Design the upper member of a walking robot's leg. It joins a servo, lying on its side, to two claw plates. Datum: the servo's output axis (y); x outward, z up.

Servo: case x = -10.25 to 30.25, z = ±10. The inner ear's outer face is at y = 11.5, with holes at x = -14, z = ±5. The outer ear comes to you through an angle whose top face is at z = 12.5, with an M3 hole at x = 39, y = 0.

Claw plates: 1.9 mm aluminium, outer faces at y = ±11. Their top edges follow a line from x = 46.4, z = 12.5, falling outward at 6°, between 9 and 61 mm along it. Each has a 22 mm tongue centred at 44 mm.

A fixed bracket's back stands 23.5 mm from the axis on the body side. The domed head of an M3 button screw, 5.7 mm across, stands 1.65 mm proud of it toward the axis, at y = 0, z = 0. The leg turns ±60° past both.

A 100 mm drop gives an estimated 4.5 N·m of bending at x = 46, 3.6 at x = 39. 600 a year, indoors.

The drop sets the gauge. A strip 16 mm wide in 5052-H32 at 3.04 mm yields at 16 × 3.04² / 6 × 193 MPa = 4.8 N·m, against 4.5. At the 3.4 mm hole it yields at 3.7, against 3.6. Both margins are thin, so a drop test must confirm them. And 193 MPa is the typical yield: at the guaranteed minimum, about 159 MPa, the strip yields at 3.9 and at the hole at 3.1, and misses both. The strip, drawn 16 mm wide, must therefore widen to 20 mm from x = 30 to the bend: at that minimum it then yields at 4.9, and at the hole at 4.1.

One laser-cut blank with two bends does the whole job. A 6° bend at x = 46 sets the claw's slope; beyond it the strip widens from 16 to 22 mm. Notches in its edges take the tongues for welding, 33 mm from the bend, so the neck keeps its temper.

A tab folds down 90° on to the inner ear. It is 7 mm wide but only 5.5 mm at its bend: the corner then turns at 22.3 mm radius and clears the bracket by 1.2 mm. At full width it would all but touch. The end of the strip is cut back aslant toward y = 0, and so clears the screw head by 1.3 mm. The holes lie close to the bends, so they are drilled after folding.

The model, in OpenSCAD:

```openscad
// Leg.

$fn = 96;
eps = 0.01;

SERVO_MID = 10;
EAR_Z = 9;
EAR_T = 2.5;
EAR_PITCH_X = 48;  // standard servo mounting pattern
EAR_PITCH_Y = 10;
EAR_TOP = EAR_Z + EAR_T;
EAR_NEAR = SERVO_MID - EAR_PITCH_X / 2;
EAR_YS = [-EAR_PITCH_Y / 2, EAR_PITCH_Y / 2];
M3_CLOSE = 3.2;
M3_CLEAR = 3.4;
LEG_T = 3.04;
BEND_R = 3.8;
STRIP_W = 16;
STRIP_Z = 12.5;
STRIP_START = -11;
DIP_X = 46;
DIP = 6;
STRIP_TOP = STRIP_Z + LEG_T;
TAB_W = 7;
TAB_END = -9;
WING_END = -2;
WING_HEEL = 4;
TAB_OUT = EAR_NEAR + TAB_W / 2;
TAB_NECK = 5.5;  // the tab is narrower at its bend, to pass the back of the fixed bracket
TAB_ROOT = EAR_TOP - BEND_R;
TAB_FILLET = 2;
ANGLE_SCREW_X = 39;
CLAW_W = 22;
CLAW_X1 = 61;
CLAW_FLARE = [1, 8];
CHEEK_T = 1.9;
TENON_X = 44;  // far out, so that its weld leaves the neck of the strip hard
TENON_L = 22;
TENON_PLAY = 0.2;

// The strip over the lift servo, with a wing to its inner ear.
module strip_outline() {
    tab_in = TAB_OUT - TAB_NECK;
    polygon([
        [STRIP_START, -STRIP_W / 2], [DIP_X, -STRIP_W / 2], [DIP_X, STRIP_W / 2], [WING_END, STRIP_W / 2],
        [TAB_OUT, TAB_ROOT - 1.5], [TAB_OUT, TAB_ROOT], [tab_in, TAB_ROOT], [tab_in, WING_HEEL],
        [STRIP_START, 0]
    ]);
}

module tab_outline() {
    top = STRIP_Z - BEND_R;
    hull() {
        for (side = [-1, 1])
            translate([EAR_NEAR + side * (TAB_W / 2 - TAB_FILLET), TAB_END + TAB_FILLET])
                circle(TAB_FILLET);
        polygon([
            [TAB_OUT - TAB_W, top - (TAB_W - TAB_NECK)],
            [TAB_OUT - TAB_NECK, top],
            [TAB_OUT, top]
        ]);
    }
}

// The top of the claw, with a notch for the tongue of each claw plate.
module claw_top_outline() {
    difference() {
        polygon([
            [0, -STRIP_W / 2], [CLAW_FLARE[0], -STRIP_W / 2], [CLAW_FLARE[1], -CLAW_W / 2], [CLAW_X1, -CLAW_W / 2],
            [CLAW_X1, CLAW_W / 2], [CLAW_FLARE[1], CLAW_W / 2], [CLAW_FLARE[0], STRIP_W / 2], [0, STRIP_W / 2]
        ]);
        for (side = [-1, 1])
            translate([TENON_X, side * CLAW_W / 2])
                square([TENON_L + TENON_PLAY, 2 * CHEEK_T], center = true);
    }
}

// A point at angle a on a bend of radius r, moved along the sheet by d.
function bend_point(r, a, d = 0) = r * [sin(a), cos(a)] + d * [cos(a), -sin(a)];

// A bend in sheet: its outer face starts at the origin, runs toward +x and turns down.
// Both ends reach into the adjoining sheet by eps.
module fold(width, angle = 90, thickness = LEG_T, radius = BEND_R) {
    outer = radius + thickness;
    steps = ceil(angle * $fn / 360);
    translate([0, 0, -outer])
        rotate([90, 0, 0])
            linear_extrude(width, center = true)
                polygon(concat(
                    [bend_point(outer, 0, -eps)],
                    [for (i = [0 : steps]) bend_point(outer, angle * i / steps)],
                    [bend_point(outer, angle, eps), bend_point(radius, angle, eps)],
                    [for (i = [0 : steps]) bend_point(radius, angle * (steps - i) / steps)],
                    [bend_point(radius, 0, -eps)]
                ));
}

module leg() {
    difference() {
        union() {
            translate([0, 0, STRIP_Z])
                linear_extrude(LEG_T)
                    strip_outline();

            // Tab on the inner ear of the lift servo
            translate([TAB_OUT - TAB_NECK / 2, TAB_ROOT, STRIP_TOP])
                rotate([0, 0, 90])
                    fold(TAB_NECK);
            translate([0, EAR_TOP + LEG_T, 0])
                rotate([90, 0, 0])
                    linear_extrude(LEG_T)
                        tab_outline();

            // The dip, and the top of the claw
            translate([DIP_X, 0, STRIP_TOP])
                fold(STRIP_W, DIP);
            translate([DIP_X, 0, STRIP_Z - BEND_R])
                rotate([0, DIP, 0])
                    translate([0, 0, BEND_R])
                        linear_extrude(LEG_T)
                            claw_top_outline();
        }

        translate([ANGLE_SCREW_X, 0, STRIP_Z - eps])
            cylinder(h = LEG_T + 2 * eps, d = M3_CLEAR);

        for (z = EAR_YS)
            translate([EAR_NEAR, EAR_TOP - eps, z])
                rotate([-90, 0, 0])
                    cylinder(h = LEG_T + 2 * eps, d = M3_CLOSE);
    }
}

leg();
```
